Two parallel shafts in a robot's wrist turn together through an idler. Each carries one of these gears on its end.

Heights are from the outer face of the shaft's last bearing.
- Shaft: 17.01 mm diameter, ending at 19.5 mm, with a 5 mm key. An end screw and washer clamp whatever sits on it.
- A spacer fills 0 to 2 mm.
- Four M5 screw heads stand round the shaft on a 73 mm circle, up to 5 mm high.
- Idler: module 2.5, 26 teeth, 20°, from 6 to 20 mm, 65 mm away; ratio 1:1.
- A cover closes the space at 21 mm, with a recess over the end screw.
- 50 Nm peak, 1,800 rpm, reversing, greased.
- 200 pieces a year.

With 65 mm between axes and no change of speed, the gear has the idler's 26 teeth of module 2.5 and a 70 mm tip diameter. That reaches over the screw heads, so the teeth start at 6 mm, 1 mm above them. A 32 mm hub bridges the 4 mm down to the spacer.

The gear ends at 20 mm: 1 mm from the cover and 0.5 mm beyond the shaft, so the end washer clamps the gear and not the shaft.

Peak tooth force is 50 / 0.0325 = 1.5 kN. On a 14 mm face that bends the teeth to about 130 MPa, modest for case-hardened 16MnCr5. The bore is ground to 17 mm for a light press, and a through keyway takes the torque.

The blank is turned, broached and hobbed. Only the toothed length is case-hardened, and the flanks are ground.

CAD program (build123d, mm):

```python
"""Side gear. The outer face of the shaft's last bearing, from which the heights are given, is at z = 94."""

import math
from collections import namedtuple
from functools import cache
from build123d import *

STOCK = 3
EDGE = 0.5
BACKLASH = 0.05
TAP_DRILL = {3: 2.5, 4: 3.3, 5: 4.2, 6: 5, 8: 6.8, 10: 8.5, 12: 10.2, 16: 14, 20: 17.5}
ADD = Mode.ADD
CUT = Mode.SUBTRACT
Round = namedtuple("Round", "outer inner grooves", defaults=((), ()))  # corners (diameter, z), z rising
Gear = namedtuple("Gear", "module teeth z0 z1 angle play", defaults=(20, BACKLASH))
Keyway = namedtuple("Keyway", "w to z0 z1")  # in a hub, toward +x


def up(x=0, y=0, z=0):
    return Plane((x, y, z), x_dir=(1, 0, 0), z_dir=(0, 0, 1))


def polar(r, angle):
    return r * math.cos(math.radians(angle)), r * math.sin(math.radians(angle))


def outline(plane, corners):
    """A closed outline; a third number rounds that corner."""
    face = Face(Wire.make_polygon([c[:2] for c in corners]))
    for x, y, r in (c for c in corners if len(c) > 2):
        face = face.fillet_2d(r, [face.vertices().sort_by_distance((x, y, 0))[0]])
    return plane * (face if face.normal_at().Z > 0 else -face)


def panel(plane, x0, x1, y0, y1, r=0):
    return outline(plane, [(x, y, r) if r else (x, y) for x, y in ((x0, y0), (x1, y0), (x1, y1), (x0, y1))])


def turned(corners, plane=Plane.XY, mode=ADD):
    """Revolves corners (diameter, z[, radius]) about the plane's z."""
    meridian = Plane(plane.origin, x_dir=plane.x_dir, z_dir=-plane.y_dir)
    revolve(outline(meridian, [(d / 2, *rest) for d, *rest in corners]), Axis(plane.origin, plane.z_dir), mode=mode)


def stepped(z, *steps):
    """Corners of a stepped round from z upward: each step is (diameter, where it ends)."""
    corners = []
    for d, end in steps:
        corners += [(d, z), (d, end)]
        z = end
    return corners


def section(shape):
    """The half section of a Round, anticlockwise, with its square outside edges chamfered."""
    inner = list(shape.inner) or [(0, shape.outer[0][1]), (0, shape.outer[-1][1])]
    ring = [Vector(d / 2, z) for d, z in list(shape.outer) + inner[::-1]]
    corners = []
    for a, b, c in zip(ring[-1:] + ring, ring, ring[1:] + ring[:1]):
        u, v = b - a, c - b
        if b.X > 0 and u.normalized().cross(v.normalized()).Z > 0.99 and min(u.length, v.length) > 2.5 * EDGE:
            corners += [b - u.normalized() * EDGE, b + v.normalized() * EDGE]
        else:
            corners.append(b)
    return [(2 * p.X, p.Y) for p in corners]


def tap_drill(h):
    return h.d - h.fine if h.fine else TAP_DRILL[h.d]


def drill(*groups):
    tools = []
    for h in groups:
        core = tap_drill(h) if h.tap else h.d
        wide = h.sink[0] if h.sink else h.d
        mouth = [(h.cone, STOCK), (h.cone, 0), (wide, (wide - h.cone) / 2)] if h.cone else [(wide, STOCK)]
        if h.sink:
            mouth += [(wide, -h.sink[1]), (h.d, -h.sink[1])]
        thread = [(h.d, -h.tap), (core, -h.tap)] if h.tap else []
        corners = [(0, STOCK), *mouth, *thread, (core, -h.depth), (0, -h.depth - 0.3 * core)]
        tool = Solid.revolve(outline(Plane.XZ, [(d / 2, z) for d, z in corners]), 360, Axis.Z)
        tools += [place * tool for place in seats(h, sunk=False)]
    if tools:
        add(tools, mode=CUT)


def seats(holes, frame=Location(), lift=0, sunk=True):
    """Where the heads of the screws in these holes bear."""
    z = lift - (holes.sink[1] if holes.sink and sunk else 0)
    return [frame * holes.plane.location * Pos(x, y, z) for x, y in holes.at]


def gap_angle(gear, r):
    """Half of a tooth gap at this radius, in degrees."""
    pitch = gear.module * gear.teeth / 2
    base = pitch * math.cos(math.radians(gear.angle))
    involute = lambda r: math.sqrt(max(r * r / base**2 - 1, 0)) - math.acos(min(base / r, 1))
    return math.degrees(math.pi / (2 * gear.teeth) + gear.play / (2 * pitch) - involute(pitch) + involute(r))


def spur_teeth(gear):
    """Cuts involute teeth on a blank; the first tooth points to +x."""
    m, z = gear.module, gear.teeth
    base, root, tip = m * z / 2 * math.cos(math.radians(gear.angle)), m * (z / 2 - 1.25), m * (z / 2 + 1.1)
    start = max(base, root)
    flank = [(r, gap_angle(gear, r)) for r in (start, (start + tip) / 2, tip)]
    one, other = ([Vector(*polar(r, 180 / z + side * a), gear.z0) for r, a in flank] for side in (-1, 1))
    floor = [Vector(*polar(root, 180 / z + side * flank[0][1]), gear.z0) for side in (-1, 1)] if root < base else []
    path = [one[0], *floor, other[0]]
    gap = Face(Wire([Edge.make_three_point_arc(*one), Edge.make_three_point_arc(*other), Edge.make_three_point_arc(one[2], (*polar(tip, 180 / z), gear.z0), other[2]),
                     *(Edge.make_line(a, b) for a, b in zip(path, path[1:]))]))
    add([Solid.extrude(gap, (0, 0, gear.z1 - gear.z0)).rotate(Axis.Z, 360 * k / z) for k in range(z)], mode=CUT)


def tip_d(gear):
    return gear.module * (gear.teeth + 2)


def broach(way):
    extrude(panel(up(z=way.z0), 0, way.to, -way.w / 2, way.w / 2), way.z1 - way.z0, mode=CUT)


def groove(g, plane=Plane.XY):
    clear_of = g.seat + math.copysign(1, g.seat - g.d)
    turned([(g.d, g.z0), (clear_of, g.z0), (clear_of, g.z1), (g.d, g.z1)], plane, CUT)


def lathe(shape):
    """Adds a Round, with its grooves."""
    turned(section(shape))
    for g in shape.grooves:
        groove(g)


Bearing = namedtuple("Bearing", "name d outside width ball", defaults=(0,))
B6003 = Bearing("ball bearing 6003-2RS C4 17x35x10", 17, 35, 10)


def make_spur(blank, gear, *holes, way=None):
    with BuildPart() as part:
        lathe(blank)
        spur_teeth(gear)
        if way:
            broach(way)
        drill(*holes)
    return part.part


SLEEVE_OUT = 94
SPUR_X = (100, 114)
SIDE_GEAR = Gear(2.5, 26, *SPUR_X)
SIDE_HUB = SLEEVE_OUT + 2  # a spacer lies between it and the bearing's inner ring
SIDE_GEAR_BLANK = Round(stepped(SIDE_HUB, (32, SPUR_X[0]), (tip_d(SIDE_GEAR), SPUR_X[1])), stepped(SIDE_HUB, (B6003.d, SPUR_X[1])))
SIDE_GEAR_WAY = Keyway(5, B6003.d / 2 + 2.3, SIDE_HUB, SPUR_X[1])


@cache
def make_side_gear():
    return make_spur(SIDE_GEAR_BLANK, SIDE_GEAR, way=SIDE_GEAR_WAY)


result = make_side_gear()
```
